- Keeps a 140 g ring weight from rattling while it is parked in a balance.
- Datum: the weight's axis, and the top of a flat guard plate on which this part is mounted.
- Mounting: two M3 threaded columns under the plate, at x ±30, y 40.
- Weight: 52 mm across. Its top stands 0.8 mm above datum when parked, and 1.2 mm below when it is in use. It must then be quite free.
- The weight rests on four points at x ±19.25, y ±8. The hold-down force should act near y 0, equal left and right, about 2 N in all.
- Headroom is 4.5 mm above datum. A wall stands at x 35.5.
- No setting at assembly. 3,000 a year.

Two equal, soft forces are needed from a deflection of only 0.8 mm, with nothing to adjust. One flat piece of hard 301 strip, 0.6 mm thick, does this and is simply laser cut.

A bar joins the two screw holes. From it two legs, 6 mm wide, run forward outside the weight, and short fingers turn inward over its rim at y -3 to 1. That puts the force between the four rests.

Each leg is free for about 37 mm. Its rate is 3 x 193,000 x 0.108 / 37³ = 1.2 N/mm, so 0.8 mm gives 1 N a leg. The stress at the root is 37 / 0.36 = 103 MPa, low for spring strip.

When the weight goes down, the legs lie flat on the guard plate and cannot follow it, which leaves 1.2 mm of air. The outer edge is at x 34, clear of the wall. Corners are rounded 1 mm.

CAD program (CadQuery, mm):

```python
"""Spring holder. Two soft legs pass outside the weight; their fingers press on its centre line, between its front and rear rests."""

import cadquery as cq

SIDES = (-1, 1)
PAN_Y = 186
COLUMNS = [(s * 30, 226) for s in SIDES]
HOLDER_T = 0.6

HOLDER_HOLES = [(x, y - PAN_Y) for x, y in COLUMNS]

x, y = HOLDER_HOLES[1]
half = [(x + 4, y + 4), (x + 4, y - 4), (x + 3, y - 6), (x + 3, -3), (x - 9, -3), (x - 9, 1), (x - 3, 1), (x - 3, y - 4)]

result = (
    cq.Workplane("XY")
    .polyline(half + [(-u, v) for u, v in half[::-1]])
    .close()
    .extrude(HOLDER_T)
    .edges("|Z")
    .fillet(1)
    .faces(">Z")
    .workplane(origin=(0, 0, 0))
    .pushPoints(HOLDER_HOLES)
    .hole(3.2)
)
```
